The rear wheels of a light wooden toy hang on two struts, and these struts need tying together so that they stay square and parallel. Please design the cross brace. One goes on the front edges and one on the rear edges, 40,000 a year in all.

Take the middle of the brace as datum. The struts are 3 mm thick, centred 10.9 mm to each side. Each strut's edge is notched 15.4 mm high to receive the brace, and a tab 6 mm high and 3 mm thick stands 2.5 mm out from the notch. An M2.5 screw through the middle draws the two braces together. A stop between them lets the middle bow by 0.3 mm at most. The wheels begin 37.5 mm from the middle. Use is indoors, and the piece is in plain view on a wooden model.

A flat plate does this job, so it is laser-cut from 3 mm plywood to match the model. It is 15 mm high, which leaves 0.2 mm above and below in the notch. That long seat keeps the strut from rocking on its tab.

Two slots of 3.2 x 6.2 mm take the tabs with 0.2 mm of play. The plate is 30 mm wide, so 2.5 mm of wood closes each slot on the outside, and the ends stay well clear of the wheels. The tabs end 0.5 mm below the outer face. One 2.7 mm hole in the middle passes the screw. The corners are rounded to 2 mm. The piece is symmetrical, so it can't go on the wrong way round.

CAD program (build123d, mm):

```python
"""Brace."""

from build123d import *

PLY = 3  # basswood, sanded to 2.8 to 3.1
SLOT_PLAY = 0.2
MOTOR_W = 18.8
SIDE_IN = MOTOR_W / 2
SIDE_Y = SIDE_IN + PLY / 2
BOLT_HOLE = 2.7
TAB_W = 6
BRACE_W = 30
BRACE_H = 15
BRACE_R = 2

with BuildPart() as piece:
    with BuildSketch():
        RectangleRounded(BRACE_W, BRACE_H, BRACE_R)
        with GridLocations(2 * SIDE_Y, 0, 2, 1):
            Rectangle(PLY + SLOT_PLAY, TAB_W + SLOT_PLAY, mode=Mode.SUBTRACT)
    extrude(amount=PLY / 2, both=True)
    Hole(BOLT_HOLE / 2)

result = piece.part
```
